Three parking brakes per machine each press a friction pad on a turning steel disc. The plunger carries the pad. That makes 180 a year.

With the disc's face as zero and the brake released, the pad's free face stands at 3 mm. The pad is a polyurethane disc, 30 mm across and 6 thick, to be bonded on. The air cylinder's rod ends at 42 mm, with an M10 thread 16 deep. Between them, a steel block guides the plunger in a 35 mm bore. The block spans 4 to 38 mm on two of the brakes and 16 to 50 on the third.

A spring pushes with 3,000 N, and at a friction of 0.55 the disc drags the pad sideways with 1,650 N. The pad moves 3 mm to reach the disc, and the cylinder's stroke is 5 mm, which leaves 2 mm for the pad's squeeze and wear. No grease is allowed near the pad.

The sideways drag must go into the block and not bend the cylinder's rod. So the plunger fills the bore: 34.9 mm across and 36 long, guided over 22 mm even in the highest block when a new pad touches the disc, and over 20 mm at the end of the cylinder's stroke.

It slides dry on steel, which is why I choose brass. C360 also turns quickly, and the piece comes off the lathe complete.

Glue alone should not hold the pad against 1,650 N. The pad sits in a recess 3 mm deep and 30.5 wide, whose rim, 2.2 mm thick, takes the push. The other 3 mm of pad stand out. An M10 stud, 13 mm long, screws into the rod, with a relief behind the thread so that the shoulder seats flat and passes on the spring's force.

The model, in build123d:

```python
"""Brake plunger. z = 0 is the face of the rim round the pad, 6 mm from the disc with the brake released; z points to the cylinder."""

from build123d import *

LINING_D = 30
LINING_SUNK = 3
LINING_PLAY = 0.5
PLUNGER_D, PLUNGER_L, PLUNGER_STUD = 35, 36, 13


def profile(steps):
    """Half the section of a round piece about z, through steps (diameter, z) or (diameter, z, chamfer)."""
    with BuildSketch(Plane.XZ) as sketch:
        Polygon(*[(s[0] / 2, s[1]) for s in steps], align=None)
        for d, z, *size in steps:
            if size:
                chamfer(sketch.vertices().sort_by_distance((d / 2, z, 0))[0], size[0])
    return sketch.sketch


d, top, recess = PLUNGER_D - 0.1, PLUNGER_L + PLUNGER_STUD, LINING_D + LINING_PLAY
with BuildPart() as plunger:
    revolve(profile([(0, LINING_SUNK), (recess, LINING_SUNK), (recess, 0), (d, 0, 0.5), (d, PLUNGER_L, 1), (7.7, PLUNGER_L), (7.7, PLUNGER_L + 3), (10, PLUNGER_L + 3), (10, top, 1), (0, top)]), axis=Axis.Z)  # M10 stud

result = plunger.part
```
